Behind a robot joint's motor, one piece must seat the rotor's rear bearing and form the magnet that releases a spring-applied brake. Distances run rearward from the housing's rim, bore 62 for 4 and 76 outside, with M2.5 threads on 68 at 45 and 60° in each quadrant; the rear cover's M2.5 screws pass on 68 at 30° in each, and the motor's phase plug, 11.8 across and 5.2 radially, at 180°, centred 34 from the axis; the 37 x 7 bearing starts at -7.5 inside windings of 45.6 bore that end at -5.5, with a 36.6 x 32.6 wave washer, 1.7 high, behind it (up to 129 N). A steel armature rests at 3.7 and is pulled in by 0.2 against eight 3 mm springs, 5.2 long at rest, on 56 at 15° either side of the quarters; a 41.2 x 50.8 coil, 4.7 deep, has leads out at 90°, four posts with 3.7 x 0.8 spigots and M2.5 screws stand on 56 at 45°, a 31.5 hub turns inside, and a board carrier of 62 bore sits behind at 2; 1,200 yearly.

The magnet needs a soft iron path and the bearing a true seat. S235 gives both in one piece. Pilot and bearing seat are turned in one chucking, then the groove and holes are milled, and it is zinc plated. The seat's 37.02 and the pilot's 61.98 are sizes over the zinc: a coat of 5 to 8 µm takes 0.01 to 0.016 off a bore, most of the seat's 0.02 play.

- **Magnet.** The coil groove is 41 to 51 and 5 deep, with 2 mm of steel under it. The pole face stands at 3.5, which gives the 0.2 gap. A 3 mm slot lets the leads out at 90°.
- **Bearing.** A boss 41.5 across clears the windings by 2 all round. Its 37.02 seat lets the outer ring slide under the washer, and a 33 bore lip backs the washer.
- **Springs and posts.** Eight pockets, 3.3 wide and 5 deep, match the springs. The post seats are 3.8 wide and 1 deep, so the posts bear on their shoulders.
- **Fixing.** A 61.98 pilot centres the body. Four ears, 2 thick, carry both sets of screw holes, with open bays between them for leads, the phase plug and the cover's screws. Behind the ears the 61.98 boss centres the carrier.

The model, in CadQuery:

```python
"""Brake body."""

from math import cos, radians, sin
import cadquery as cq

EDGE, LEAD = 0.3, 0.5  # broken edge, lead-in chamfer
PILOT_PLAY = 0.02
SCREW = 2.5
SCREW_HOLE = 2.7
QUARTERS = (0, 90, 180, 270)
RING_AT = 10
RING_L = 20.5
BRIM_T = 2.5
HOUSING_L = 25.5
HOUSING_AT = RING_AT + RING_L + BRIM_T
SPIGOT_L = 2.5
REAR_PCD = 68
LEG_ANGLES = [q + 45 for q in QUARTERS]
EAR_ANGLES = [q + 60 for q in QUARTERS]  # the brake body's own screws
LEAD_ANGLE = 90
HOUSING_BACK = HOUSING_L + SPIGOT_L
BEARING_D = 37
BEARING_W = 7
BEARING_SEAT = BEARING_D + PILOT_PLAY
REAR_BEARING_AT = 53.5
WASHER_AT = REAR_BEARING_AT + BEARING_W
WASHER_H = 1.7
BRAKE_AT = HOUSING_AT + HOUSING_BACK
BRAKE_D, BRAKE_PILOT_L, POLE_H, BRAKE_BOSS_D, BRAKE_LIP_D = 62, 3.5, 3.5, 41.5, 33
EAR_D, EAR_T, EAR_GAP, BAY_W = 75, 2, (72.5, 120.5), 8  # a bay is an arc of this width between two angles
EAR_BAY_R = BRAKE_D / 2 + 0.2 + BAY_W / 2
COIL_BORE, COIL_D, COIL_DEPTH, LEAD_SLOT_W, LEAD_SLOT_DEPTH = 41, 51, 5, 3, 2.5
POST_PCD = 56
POST_SEAT = 3.8
POST_SEAT_DEPTH = 1
SPRING_ANGLES = [q + a for q in QUARTERS for a in (-15, 15)]
SPRING_POCKET = 3.3


def polar(r, angle):
    return r * cos(radians(angle)), r * sin(radians(angle))


def around(pcd, angles):
    """Places on a hole circle."""
    return [polar(pcd / 2, a) for a in angles]


def corners(profile):
    """A turned profile's corners (diameter, z) or (diameter, z, chamfer) as points (radius, z)."""
    points = [cq.Vector(c[0] / 2, c[1]) for c in profile]
    out = []
    for k, (corner, point) in enumerate(zip(profile, points)):
        sides = (points[k - 1], points[(k + 1) % len(points)])
        out += [point + (side - point).normalized() * corner[2] for side in sides] if len(corner) > 2 else [point]
    return [(p.x, p.y) for p in out]


def bay(r, span, height):
    """An arc of the bay's width with round ends."""
    start, end = span
    middle = (start + end) / 2
    inner, outer = r - BAY_W / 2, r + BAY_W / 2

    def tip(angle, outward):
        (x, y), (dx, dy) = polar(r, angle), polar(BAY_W / 2, angle + outward)
        return x + dx, y + dy

    return (
        cq.Workplane("XY")
        .moveTo(*polar(inner, start))
        .threePointArc(polar(inner, middle), polar(inner, end))
        .threePointArc(tip(end, 90), polar(outer, end))
        .threePointArc(polar(outer, middle), polar(outer, start))
        .threePointArc(tip(start, -90), polar(inner, start))
        .close()
        .extrude(height)
    )


def brake_body_profile():
    pilot, front, floor = BRAKE_D - PILOT_PLAY, REAR_BEARING_AT - BRAKE_AT, WASHER_AT + WASHER_H - BRAKE_AT
    return [(BEARING_SEAT, front, LEAD), (BRAKE_BOSS_D, front, EDGE), (BRAKE_BOSS_D, -BRAKE_PILOT_L), (pilot, -BRAKE_PILOT_L, LEAD), (pilot, 0), (EAR_D, 0, EDGE),
            (EAR_D, EAR_T, EDGE), (pilot, EAR_T), (pilot, POLE_H, EDGE), (BRAKE_LIP_D, POLE_H, EDGE), (BRAKE_LIP_D, floor), (BEARING_SEAT, floor)]


pole_face = cq.Workplane("XY", origin=(0, 0, POLE_H))
ear_face = cq.Workplane("XY", origin=(0, 0, EAR_T))

body = cq.Workplane("XZ").polyline(corners(brake_body_profile())).close().revolve(360, (0, 0), (0, 1))
body = body.copyWorkplane(pole_face).circle(COIL_D / 2).circle(COIL_BORE / 2).cutBlind(-COIL_DEPTH)

ear_bay = bay(EAR_BAY_R, EAR_GAP, EAR_T)
for q in QUARTERS:
    body = body.cut(ear_bay.rotate((0, 0, 0), (0, 0, 1), q))

# the coil's leads leave here
lead_slot_l = POST_PCD - (COIL_BORE + COIL_D) / 2 + LEAD_SLOT_W
body = (
    body.copyWorkplane(pole_face)
    .pushPoints([polar(POST_PCD / 2, LEAD_ANGLE)])
    .slot2D(lead_slot_l, LEAD_SLOT_W, LEAD_ANGLE)
    .cutBlind(-LEAD_SLOT_DEPTH)
)

body = (
    body.copyWorkplane(pole_face)
    .pushPoints(around(POST_PCD, SPRING_ANGLES))
    .hole(SPRING_POCKET, COIL_DEPTH)
    .copyWorkplane(pole_face)
    .pushPoints(around(POST_PCD, LEG_ANGLES))
    .cboreHole(SCREW, POST_SEAT, POST_SEAT_DEPTH, POLE_H + BRAKE_PILOT_L)
    .copyWorkplane(ear_face)
    .pushPoints(around(REAR_PCD, LEG_ANGLES + EAR_ANGLES))
    .hole(SCREW_HOLE, EAR_T)
)

result = body
```
